- Keeps dust out of the joint between a motor's rear shield and its cast cover (IP50, dry hall, 40 °C). The motor's housing, to which the rear shield is bolted, reaches 110 °C.
- Datum: shaft axis, in the joint plane.
- Cover rim, upper half, mirrored about X: (44.7, 18.5), (39, 18.5), (28, 30), (28, 44.7), (−15, 44.7), (−18.5, 37), (−44.7, 37).
- Rim width: 2.6 mm, but 4.5 mm along X = −44.7.
- Four screw pillars, 8.5 mm across, at radius 35 and 45° to the axes. The two at +X run into the rim; a 2 mm rib ties each of the two at −X to it. Round each screw a steel spacer, 6.4 mm across, holds the faces 0.8 mm apart.
- Two 3 mm dowels cross the joint at (23.3, ±40). Round each the rim widens inward, to X = 20 and Y = ±36.8.
- The squeezed gasket may stand at most 0.5 mm outside the rim. It must come to the line as one piece with its spacers.
- 5,000 a year.

The spacers fix the gap at 0.8 mm, so a 1 mm sheet is squeezed by 20 % however hard the screws are driven. NBR sheet is cheap and cuts cleanly on a steel-rule die, which suits a flat ring with a few holes. Plain NBR is good for about 100 °C and would harden beside a housing at 110 °C, so the sheet must be a heat-resistant grade, rated for 120 °C.

Squeezed rubber spreads sideways, here by 0.4 to 0.5 mm. The outer edge is therefore cut 0.3 mm inside the cover's rim, which leaves it nearly flush. The strip is 2.9 mm wide along the thin walls, so it runs 0.6 mm past their inner edge and still covers the rim if it lies slightly off.

Round each pillar the rubber widens to a 10.6 mm eye. The hole in it is 6.2 mm for a 6.4 mm spacer, a light grip that keeps the four spacers in place while the gasket is handled. The dowel holes are 3.1 mm, so the dowels also locate the gasket.

The part in build123d (millimetres):

```python
"""Cover gasket."""

from math import cos, radians, sin, tan
from build123d import *

SIDE = 89.4
HALF = SIDE / 2
REAR_DOWELS = ((23.3, 40), (23.3, -40))
DOWEL_FREE = 3.1
RELIEF = 28
SEAT_W = 74
GASKET_T, GASKET_W, GASKET_EYE, GASKET_BULGE = 1, 3.2, 10.6, 0.3
STOP_D = 6.4
STOP_GRIP = 0.2
COVER_WALL = 2.6
SEAT_WALL = 4.5
COVER_STEP, COVER_SLOPE = (-18.5, -15), ((RELIEF, 30), (39, 18.5))
COVER_R = 35
COVER_SCREWS = (45, 135, 225, 315)


def polar(r, angle):
    return r * cos(radians(angle)), r * sin(radians(angle))


def circle_of(r, angles, z=0):
    return [(*polar(r, a), z) for a in angles]


def slope(angle):
    return tan(radians(angle))


def mirrored(half):
    return half + [(x, -y, *r) for x, y, *r in reversed(half)]


def outline(points, plane=Plane.XY):
    """A closed outline; a third number rounds that corner."""
    with BuildSketch(plane) as sketch:
        Polygon(*[p[:2] for p in points], align=None)
        for x, y, *r in points:
            if r:
                fillet(sketch.vertices().sort_by_distance((x, y, 0))[0], r[0])
    return sketch.sketch


def sharp_corners(wire):
    edges = wire.order_edges()
    return [wire.vertices().sort_by_distance(b @ 0)[0] for a, b in zip(edges, edges[1:] + edges[:1]) if (a % 1).dot(b % 0) < 0.99]


def cover_outline(seat_x):
    (x0, y0), (x1, y1) = COVER_SLOPE
    r = COVER_WALL + 1.8
    return mirrored([(HALF, y1, 2), (x1, y1, 2), (x0, y0, 2), (RELIEF, HALF, 2), (COVER_STEP[1], HALF, r), (COVER_STEP[0], SEAT_W / 2, 2), (-seat_x, SEAT_W / 2, 2)])


def cover_room(wall, pillar_d, tie, plane=Plane.XY):
    """The gasket's opening. It passes round the dowels and the screw pillars; the eyes of the two pillars at -X are tied to the rim."""
    x1, y1 = COVER_SLOPE[1]
    middle, r = polar(COVER_R, COVER_SCREWS[0])[0], 1.6
    near, far, step = middle - pillar_d / 2, middle + pillar_d / 2, wall * 0.65
    (dowel_x, dowel_y), bend_x = [v - pillar_d / 2 + 1 for v in REAR_DOWELS[0]], x1 - wall * slope(22.5)
    half = [(HALF - wall, y1 - wall, r), (bend_x, y1 - wall, r), (bend_x - near + y1 - wall, near, r), (near, near, pillar_d / 2), (near, far, 3),
            (RELIEF - wall, far, r), (RELIEF - wall, dowel_y, r), (dowel_x, dowel_y, 3), (dowel_x, HALF - wall, r),
            (COVER_STEP[1] + step, HALF - wall, 2), (COVER_STEP[0] + step, SEAT_W / 2 - wall, 2), (SEAT_WALL - HALF, SEAT_W / 2 - wall, 2)]
    with BuildSketch(plane) as room:
        add(outline(mirrored(half)))
        with Locations((-middle, middle), (-middle, -middle)):
            Circle(pillar_d / 2, mode=Mode.SUBTRACT)
        with Locations(*[(-middle, side * (middle + HALF) / 2) for side in (1, -1)]):
            Rectangle(tie, HALF - middle, mode=Mode.SUBTRACT)
        fillet(sharp_corners(room.wire()), r)
    return room.sketch


with BuildPart() as gasket:
    with BuildSketch():
        add(outline(cover_outline(HALF)))
        offset(amount=-GASKET_BULGE)
        add(cover_room(GASKET_W, GASKET_EYE, GASKET_W), mode=Mode.SUBTRACT)
        with Locations(*REAR_DOWELS):
            Circle(DOWEL_FREE / 2, mode=Mode.SUBTRACT)
        with Locations(*circle_of(COVER_R, COVER_SCREWS)):
            Circle((STOP_D - STOP_GRIP) / 2, mode=Mode.SUBTRACT)
    extrude(amount=GASKET_T)

result = gasket.part
```
